A glass door closes on the front of a cell culture chamber, and this seal between them must keep in air at 37 °C, 5 % CO2 and over 90 % humidity, yet come out by hand for wiping with 70 % ethanol. It sits in a groove 3.5 mm wide around the chamber's rim, which is 492 x 667 mm outside with 41 mm corners; from the groove's floor, the outer wall is 4 mm high, the rim 8 mm, and the shut glass lies at 11 mm. The glass is 518 x 693 mm with 50 mm corners, centred on the rim, and is drawn in by a small hand knob, so the seal must yield easily; it stays in place through 180 °C bakes, and 2,000 a year are required.

Silicone stays soft at 180 °C and stands ethanol. The seal is compression moulded as one closed ring, so there is no joint at which gas could leak or dirt collect.

The foot is 4.1 mm thick for a groove of 3.5 mm. That squeezes it by 0.3 mm on each side, enough to hold it without glue, and it still pulls out by hand.

A solid bead would need a hard push around more than 2 m of rim. I use a thin lip instead, about 1 mm thick, that flares outward at 40°. Its free edge stands 14 mm above the groove's floor and the glass stops at 11 mm, so the lip is laid back by 3 mm. Because it already leans, it bends instead of buckling, and the 3 mm takes up unevenness in glass and rim. Laid back, it still ends inside the edge of the glass.

The part in CadQuery (millimetres):

```python
"""Inner gasket."""

import cadquery as cq

T = 1
BREAKER_T = 4
ROOM_W = 490
ROOM_H = 665
ROOM_R = 40
GASKET_GROOVE = T + 3.5  # the inner gasket is pushed in between rim and breaker, which is the groove's outer wall


def room_outline(more):
    """The chamber's inside outline, larger by `more` all round."""
    return (
        cq.Sketch()
        .rect(ROOM_W + 2 * more, ROOM_H + 2 * more)
        .vertices()
        .fillet(ROOM_R + more)
        .reset()
    )


GASKET_FOOT, GASKET_LIP, GASKET_FLARE = BREAKER_T + 1, 9, 40  # the glass lays the lip back by 3


def gasket_form(foot, lip):
    """All that lies inside one face of the inner gasket."""
    flare = (
        cq.Workplane("XY", origin=(0, 0, GASKET_FOOT))
        .placeSketch(room_outline(lip))
        .extrude(GASKET_LIP, taper=-GASKET_FLARE)
    )
    return (
        cq.Workplane("XY")
        .placeSketch(room_outline(foot))
        .extrude(GASKET_FOOT)
        .union(flare)
    )


GASKET_OUT, GASKET_IN = (GASKET_GROOVE + 0.3, T + 2), (T - 0.3, T + 0.7)

result = gasket_form(*GASKET_OUT).cut(gasket_form(*GASKET_IN))
```
